- Turns the push of a toggle link into the torque of a clamp arm, through up to 135°.
- Datum: the shaft's axis, z = 0 in mid-length.
- Link: 6 mm thick at z = 0, eye radius 10 mm, on a 12 mm pin fixed in this part 24 mm from the axis.
- Bushes of 22 mm bore at z = ±8 to ±16. They must slide on over the ends.
- Arm feet grip 16 mm squares from z = ±17 to ±27, one diagonal in line with the crank. On that diagonal the corners of their notches have a radius of 2 mm.
- A stop screw meets the closed crank 11 mm beside the pin's axis, at z = -4.9.
- The housing leaves 16 mm of width for the crank, 13 mm of radius round the shaft and 36 mm from the axis to the crank's far end.
- Worst load: 380 N m, which is 15.8 kN from the link, shared by both feet.
- Quantity: 1,500 a year.

A separate crank would need a key or a press fit for 380 N m within 16 mm of width. One piece avoids that joint. Cut from bar it would be mostly chips, so it is an investment casting in 42CrMo4, turned and milled at its fits, tempered to 34 HRC and ground on the journals.

Each square carries 190 N m: 190,000 / (0.208 x 16³) = 223 MPa of shear. No corner of the squares stands outside a 21.4 mm circle, so the bushes pass over them to the 21.97 mm journals.

The crank is 15.8 mm wide with a 6.3 mm slot for the link. That leaves two ears of 4.75 mm, and after the lead-ins of hole and pin the pin presses on them with 7,900 / (12 x 4.15) = 159 MPa. The slot stops 11 mm from the axis, so it never cuts into the journal's core. The ear's radius is 11 mm, which puts its flank where the stop screw meets it. Centre holes in both ends carry the part for turning and grinding. Plain 3.5 mm holes would give a centre only a sharp edge to bear on, so each has a 60° countersink, 6 mm wide at the mouth.

The model, in OpenSCAD:

```openscad
// Drive shaft.

$fn = 96;
eps = 0.01;

MID = 27;                   // half the shaft's length
CRANK = 24;
PLAY = 0.03;                // of ground shafts and pins in their bearings
PRESS = 0.02;               // off the bores that grip the ground pin
LEAD_IN = 0.3;
BUSH_D = 22;
SQUARE = 16;
SQUARE_Z = 16.9;
SQUARE_CHAMFER = 0.7;
SQUARE_CORNERS = 21.4;
SQUARE_R = 2.2;
JOURNAL_LEAD_IN = (BUSH_D - PLAY - SQUARE_CORNERS) / 2;
CENTRE_D = 3.5;
CENTRE_DEPTH = 5;
CENTRE_MOUTH = 6;           // the countersink that bears on the machine's centre
CENTRE_ANGLE = 60;
PIN_D = 12;
CRANK_W = 15.8;
HUB_R = 12;
EAR_R = 11;
FORK_GAP = 6.3;
FORK_ROOT = 11;
NOTCH = SQUARE / sqrt(2);


// Cuts a hole from its mouth up along z, with a flat floor or a 118 degree drill point.
module bore(d, depth, point = false, lead_in = 0, lead_in_angle = 90) {
    r = d / 2;
    rotate_extrude()
        polygon([
            [0, -eps],
            [r + lead_in, -eps],
            [r + lead_in, 0],
            [r, lead_in / tan(lead_in_angle / 2)],
            [r, depth],
            [0, depth + (point ? r / tan(59) : 0)]
        ]);
}

// Hub and ear joined by their tangents; the crank points along y.
module crank_outline() {
    hull() {
        circle(HUB_R);
        translate([0, CRANK]) circle(EAR_R);
    }
}

// A square on its corner, with the corners on y rounded.
module diamond(half, r) {
    hull() {
        polygon([[half, 0], [0, half - r * sqrt(2)], [-half, 0], [0, r * sqrt(2) - half]]);
        for (way = [-1, 1])
            translate([0, way * (half - r * sqrt(2))]) circle(r);
    }
}

module squares() {
    intersection() {
        hull() {
            linear_extrude(2 * (MID - SQUARE_CHAMFER), center = true)
                diamond(NOTCH, SQUARE_R);
            linear_extrude(2 * MID, center = true)
                offset(delta = -SQUARE_CHAMFER) diamond(NOTCH, SQUARE_R);
        }
        cylinder(h = 2 * MID + 2 * eps, d = SQUARE_CORNERS, center = true);
    }
}

module journal() {
    hull() {
        cylinder(h = 2 * SQUARE_Z, d = SQUARE_CORNERS, center = true);
        cylinder(h = 2 * (SQUARE_Z - JOURNAL_LEAD_IN), d = BUSH_D - PLAY, center = true);
    }
}


difference() {
    union() {
        squares();
        journal();
        linear_extrude(CRANK_W, center = true) crank_outline();
    }
    translate([-2 * HUB_R, FORK_ROOT, -FORK_GAP / 2])
        cube([4 * HUB_R, 2 * CRANK - FORK_ROOT, FORK_GAP]);
    for (end = [0, 1]) mirror([0, 0, end]) {
        translate([0, CRANK, -CRANK_W / 2])
            bore(PIN_D - PRESS, CRANK_W / 2, lead_in = LEAD_IN);
        translate([0, 0, -MID])
            bore(CENTRE_D, CENTRE_DEPTH, point = true,
                 lead_in = (CENTRE_MOUTH - CENTRE_D) / 2, lead_in_angle = CENTRE_ANGLE);
    }
}
```
